A small 15 W centrifugal pump stands on the sheet-metal floor of a laboratory chiller, and this pad between them is to damp its hum. The pump's foot is 62 mm square with 5 mm corner radii and 3 mm thick. Four M3 studs on a 50 mm square about the pump's axis rise 10.5 mm from the floor, and each takes a lock nut 4 mm high on top of the foot. From the same axis, the flat floor ends 32.5 mm to the rear and a drain hole that must stay open begins 42.5 mm to one side. Leaked water with up to 20% glycol can run over the floor; one pad per chiller makes 2,000 a year.

The sheet floor would sound like a drum if the pump's foot stood on it directly, so a soft layer has to separate them over the whole foot. I cut the pad from 3 mm EPDM sheet, which stands water and glycol. A steel-rule die is cheap enough for 2,000 a year.

The outline copies the foot, 62 mm square with 5 mm corners. It supports the foot right out to the nuts and stays 11.5 mm short of the drain.

The studs set the thickness. Their 10.5 mm less the 3 mm foot and the 4 mm nut leaves 3.5 mm. The nuts squeeze the pad from 3 to 2.5 mm, so 1 mm of stud still shows above each nut and its locking ring is fully engaged.

The four holes are 4 mm, so the pad drops over the M3 studs without catching on their threads. Some hum still reaches the floor through studs and nuts.

CAD program (build123d, mm):

```python
"""Pump pad. Damps the pump's hum"""

from build123d import *

T = 1.5
PUMP_FOOT = 62
PUMP_HOLES = 50
PUMP_PAD = 3


def holes(seats, d, depth=2 * T):
    with Locations(*seats):
        Hole(d / 2, depth)


def pad(w, h, r, thickness):
    with BuildPart() as part:
        with BuildSketch():
            RectangleRounded(w, h, r)
        extrude(amount=thickness)
    return part.part


with BuildPart() as part:
    add(pad(PUMP_FOOT, PUMP_FOOT, 5, PUMP_PAD))
    holes(GridLocations(PUMP_HOLES, PUMP_HOLES, 2, 2), 4, PUMP_PAD)

result = part.part
```
